A tracked carrier has its emergency stop on the rear wall, where reversing into a step could press it. Design the guard that stands on each side of it: two a machine, 80 a year.

Measure outward from the wall's outer face and upward from its lower edge. The button's axis is at height 50 and its head reaches 40 mm out. A hand needs 120 mm between the guards, and the next control begins 69 mm from the axis. At height 93 a 30 mm square steel tube crosses above, from 18 to 48 mm out. The load deck also ends at 48, and nothing may pass it. Wall and tube are weldable mild steel.

Reversing, the tracks can push with 2,300 N, which one guard may have to take alone. A boot may press its free edge sideways with 300 N. People brush past it, outdoors.

Between the 60 mm that the hand needs and the next control at 69 there is room for a plate on edge, not for a folded bracket. I cut it by laser from 5 mm S235 and weld it to the wall and under the tube.

It is 48 mm deep, flush with the deck, so a flat wall meets guard and deck 8 mm before it reaches the button. It is 93 mm high and fills the space up to the tube, which backs its outer end.

The reversing push gives 2,300 / (5 x 76) = 6 MPa on the straight part of the outer edge. The boot bends it about its thin side: 300 N x 48 mm over a section modulus of 387 mm³ is 37 MPa, even without help from the tube.

The lower outer corner has a 15 mm radius, as shins and steps meet it first. Tumbling takes off the cut edges before welding and powder coating.

CAD program (OpenSCAD, mm):

```openscad
// Stop guard. x = 0 lies on the outer face of the rear panel, which is the wall, and outward is -x; y is upward, with the wall's lower edge at y = 116. Its top bears under the rear cross tube

$fn = 96;

TAIL_Z = 116;
TUBE = 30;
DECK = 684;
DECK_T = 6;
DECK_FRONT = -248;
DECK_TOP = 245;
FRAME_TOP = DECK_TOP - DECK_T;
FRAME_UNDER = FRAME_TOP - TUBE;
HULL_REAR = DECK_FRONT - DECK + TUBE;
REAR_X = HULL_REAR + 18;  // outside of the rear panel, set in so far that the deck overhangs all its controls
GUARD_T = 5;
GUARD_R = 15;
GUARD_TOP_R = 2;
GUARD_L = REAR_X - HULL_REAR + TUBE;  // they end flush with the deck, 8 beyond the stop button's head, so that a wall or step never reaches it

module guard() {
    linear_extrude(GUARD_T)
        hull() {
            // square corners at the wall
            translate([-GUARD_R, TAIL_Z])
                square([GUARD_R, FRAME_UNDER - TAIL_Z]);
            // rounded corners at the outer end
            translate([-GUARD_L + GUARD_TOP_R, FRAME_UNDER - GUARD_TOP_R])
                circle(GUARD_TOP_R);
            translate([-GUARD_L + GUARD_R, TAIL_Z + GUARD_R])
                circle(GUARD_R);
        }
}

guard();
```
